Inside a robot's forearm this shaft takes 3.8 N m at peak and 5,733 rpm from a belt pulley at the rear to a bevel gear at the wrist, with an 8 mm shaft turning inside it. From its rear end, it runs in 20 mm bore ball bearings at 0 to 7, 647 to 651 and 875 to 882 mm, the last of which locates it; the 20 mm bore pulley sits at 7 to 22 mm with a 3 mm key, the 20 mm bore gear is cross-pinned at 889.5 mm, and the front end, at 897 mm, holds a 16 × 5 mm bearing for the inner shaft. Three sleeves of 14.8 mm that hold the inner shaft's other bearings and its seal are bonded inside; 1,000 a year.

The long free span, 645 mm between bearing middles, decides. A tube of 20 mm outside and 15 inside, simply supported, whirls at about 7,300 rpm bare and 6,200 with the inner shaft's mass on it. Both are above the 5,733 needed, but the margin is to be tested. A solid bar would whirl sooner and leave no room for the inner shaft. Between pulley and gear, 3.8 N m twists it by 0.22°.

I cut it from ground, hardened hollow shafting, so the bearings sit on the stock surface and only the ends need work. The steel is hard, so the two snap-ring grooves and the front bearing seat are ground, and the key seat and pin holes are cut with carbide.

One groove backs the locating bearing at 875 mm, the other the pulley at 22 mm. The key seat is only 1.5 mm deep, which leaves 1 mm of wall. The 2.5 mm pin holes go through each wall, for short pins that stay clear of the inner shaft.

The part in CadQuery (millimetres):

```python
"""A5 shaft, along Z. Its rear end lies at z = -62 and its front end at z = 835, so a place measured from the rear end is z + 62."""

import cadquery as cq

FOREARM_REACH = 860
GRIP, FLOAT = 0.01, 0.02  # a pressed bearing's seat is so much tight; a floating or bonded one's has so much play
MITRE_FRONT, MITRE_BACK, MITRE_PIN_Z = 25, 37, 32.5
CROSS_PIN = 2.5
KEY, KEY_LENGTH, KEY_SEAT = 3, 10, 1.5  # DIN 6885 A; its seat is shallow for the tubes' thin walls
PULLEY_HUB = 8
PULLEY_LENGTH = 21
PULLEY_MIDDLE = (PULLEY_HUB + PULLEY_LENGTH) / 2
TUBE_BEARING = (20, 32, 7)
A5_TUBE = (20, 15)
A4_TUBE_X = (-39, 606)
A5_TUBE_X = (-62, FOREARM_REACH - MITRE_FRONT)
A5_PULLEY_X = A4_TUBE_X[0] - 1 - PULLEY_LENGTH
SMALL_BEARING = (8, 16, 5)
GEAR_SPACER = 3  # between the A5 tube's front bearing and its gear: room for the lip of the bearing's nut
TUBE_BEARING_X = FOREARM_REACH - MITRE_BACK - GEAR_SPACER - TUBE_BEARING[2]
A5_TUBE_D = A5_TUBE[0] - FLOAT
ROD_CHAMFER = 0.4
SNAP_RING, SNAP_GROOVE = (19.2, 22.7, 1.2), 1.3  # SW 20: groove, outside, thick; the groove's width
SNAP_RING_X = (TUBE_BEARING_X - SNAP_GROOVE, A5_PULLEY_X + PULLEY_LENGTH)

(rear, front), (_, seat, depth) = A5_TUBE_X, SMALL_BEARING

# the tube, its outer edges broken, with the bearing's seat in its front end
shaft = (
    cq.Workplane("XY", origin=(0, 0, rear))
    .circle(A5_TUBE_D / 2)
    .extrude(front - rear)
    .edges("%CIRCLE")
    .chamfer(ROD_CHAMFER)
    .faces(">Z")
    .workplane()
    .hole(A5_TUBE[1] - FLOAT)
    .cut(cq.Workplane("XY", origin=(0, 0, front)).circle((seat - GRIP) / 2).extrude(-depth))
)

# snap ring grooves
for x in SNAP_RING_X:
    groove = (
        cq.Workplane("XY", origin=(0, 0, x))
        .circle(SNAP_RING[1] / 2)
        .circle(SNAP_RING[0] / 2)
        .extrude(SNAP_GROOVE)
    )
    shaft = shaft.cut(groove)

# key seat
key_seat = (
    cq.Workplane("YZ", origin=(A5_TUBE[0] / 2, 0, A5_PULLEY_X + PULLEY_MIDDLE))
    .slot2D(KEY_LENGTH, KEY, 90)
    .extrude(-KEY_SEAT)
)

# cross pins
pin_hole = (
    cq.Workplane("YZ", origin=(0, 0, FOREARM_REACH - MITRE_PIN_Z))
    .circle(CROSS_PIN / 2)
    .extrude(A5_TUBE[0], both=True)
)

result = shaft.cut(key_seat).cut(pin_hole)
```
